This piece joins a robot's tool tube to a small suction cup that lifts jars by their lids. Lengths are measured from the tube's end face, along its axis.

- The tube is 68 mm outside and open 48 mm wide. It has three holes for 2.9 mm tapping screws on a 58 mm circle.
- Soft padding surrounds the joint at a radius of 43 mm, up to 6 mm beyond the end face.
- A hose fitting with an M6 thread enters from inside the tube, on the axis.
- The cup has an M5 stud and must seat 208 mm out. It is 24 mm long and holds 15 N, also sideways.
- Vacuum must pass from fitting to cup.
- People work beside it: the far end must be blunt.
- Fittings are changed now and then, so the threads must last.
- Make 200 a year.

A long air passage inside a slim, light body suits laser sintering, and PA12 is strong enough. At the start of the 18 mm section, 62 mm out, a 15 N side pull at the cup's lip has a lever of 170 mm. That is 2550 N mm on 572 mm³, or 4.5 MPa.

The foot is a disc 80 mm across and 6 mm thick, with three 3.3 mm screw holes. It stays 3 mm inside the padding. From there the stem narrows in steps from 40 to 18 mm, so it is thickest where the bending is greatest.

A 3 mm passage runs the full length. Pockets of 7 and 6 mm, each 8 mm deep, take metal inserts for the M6 and M5 threads, because plastic threads would wear with changes.

The far end is a block 40 mm each way with edges rounded 5 to 12 mm, which spreads a knock better than the bare stem would.

The part in FreeCAD (millimetres):

```python
"""Suction stem. The tube's end face lies at z = 240, the cup's seat above it at z = 448."""

import math
import FreeCAD as App
import Part
from FreeCAD import Vector

TOOL_TUBE = 72
TOOL_END = 240
STEM = 18
STEM_END = 408
CUP_BLOCK = (40, 40)


def rod(d, z0, z1, at=(0, 0)):
    return Part.makeCylinder(d / 2, z1 - z0, Vector(at[0], at[1], z0))


def turned(profile):
    """A closed profile of (diameter, z), revolved."""
    points = [Vector(d / 2, 0, z) for d, z in profile]
    face = Part.Face(Part.makePolygon(points + points[:1]))
    return face.revolve(Vector(0, 0, 0), Vector(0, 0, 1), 360)


def square(side, z0, z1, r):
    box = Part.makeBox(side, side, z1 - z0, Vector(-side / 2, -side / 2, z0))
    middle = (z0 + z1) / 2
    return box.makeFillet(r, [e for e in box.Edges if abs(e.CenterOfMass.z - middle) < 0.01])


def polar(r, angle):
    return r * math.cos(math.radians(angle)), r * math.sin(math.radians(angle))


def circle_of(bolts, turn=0):
    """The points of a bolt circle; the first lies half a step past the angle turn."""
    return [polar(bolts[0] / 2, turn + 360 * (k + 0.5) / bolts[1]) for k in range(bolts[1])]


def rounded(solid, z0, z1, low, high):
    """Rounds the edges of the lowest and of the highest face."""
    for radius, z in ((low, z0), (high, z1)):
        solid = solid.makeFillet(radius, [e for e in solid.Edges if abs(e.CenterOfMass.z - z) < 0.01])
    return solid


STEM_SCREWS, STEM_FOOT = circle_of((58, 3), turn=15), TOOL_END + 6
STEM_TOP = STEM_END + CUP_BLOCK[1]

stem = turned([
    (0, TOOL_END),
    (TOOL_TUBE + 8, TOOL_END),
    (TOOL_TUBE + 8, STEM_FOOT),
    (40, STEM_FOOT),
    (26, TOOL_END + 16),
    (24, TOOL_END + 52),
    (STEM, TOOL_END + 62),
    (STEM, STEM_END + 1),
    (0, STEM_END + 1),
])
cup_block = rounded(square(CUP_BLOCK[0], STEM_END, STEM_TOP, 12), STEM_END, STEM_TOP, 8, 5)
stem = stem.fuse(cup_block).removeSplitter()
stem = stem.cut(rod(3, TOOL_END - 1, STEM_END + 50))  # vacuum passage
for p in STEM_SCREWS:
    stem = stem.cut(rod(3.3, TOOL_END - 1, STEM_FOOT + 1, p))
# for the inserts of hose fitting and cup
stem = stem.cut(rod(7, TOOL_END - 1, TOOL_END + 8))
stem = stem.cut(rod(6, STEM_TOP - 8, STEM_END + 50))

result = stem
Part.show(result)
```
